- One of two equal links, side by side, in the toggle that throws a circuit breaker's contacts.
- Two pins are riveted into it, 19.5 mm apart. Each has a 3 mm tenon, and a 4.95 mm shoulder that is drawn against the link's inner face.
- It moves in a gap 1.9 mm wide between two other steel plates. Nothing may stand proud of its outer face.
- Worst load: about 300 N of compression along the link.
- Snap action, greased, inside a closed case.
- 4,000 a year.

The gap settles the thickness: 1.5 mm sheet leaves 0.2 mm on each side.

Both pins are fixed in the link and turn in its neighbours, so the link itself sees no wear. Plain S355 will do, without hardening, and it stays easy to rivet against. It is laser cut, both holes are reamed to 3 mm so that the 19.5 mm centres hold, and it is blackened.

The outer face has a 0.7 mm countersink at each hole. The tenons are spun into these and end flush, while the inner face stays flat for the shoulders.

A 9 mm wide outline with round ends leaves 2 mm of metal beyond each shoulder. Beside a hole, about 8.5 mm² remain, so 300 N give 35 MPa of plain compression. Both pins turn in 1.5 mm plates next to the inner face, though, so the load runs 1.7 mm off the link's middle. That bends it with 510 N mm, and on a section modulus of about 2.1 mm³ this adds some 240 MPa. The sum, about 275 MPa, stays below the 355 MPa at which S355 yields. Over so short a length the link won't buckle at that load.

The part in CadQuery (millimetres):

```python
"""Upper link."""

import cadquery as cq

LINK_T = 1.5
LINK_W = 9
TENON = 3
PEENED = 0.7
UPPER_LINK = 19.5
UPPER_HOLES = [(0, 0), (0, -UPPER_LINK)]


def upper_link_blank():
    return (
        cq.Workplane("YZ")
        .center(0, -UPPER_LINK / 2)
        .slot2D(UPPER_LINK + LINK_W, LINK_W, 90)
        .extrude(LINK_T / 2, both=True)
    )


def countersunk(plate, holes, face):
    """The plate with its holes, each at its (y, z), countersunk for riveted ends in the face at this x."""
    return (
        plate.copyWorkplane(cq.Workplane("YZ", origin=(face, 0, 0)))
        .pushPoints(holes)
        .cskHole(TENON, TENON + 2 * PEENED, 90)
    )


result = countersunk(upper_link_blank(), UPPER_HOLES, LINK_T / 2)
```
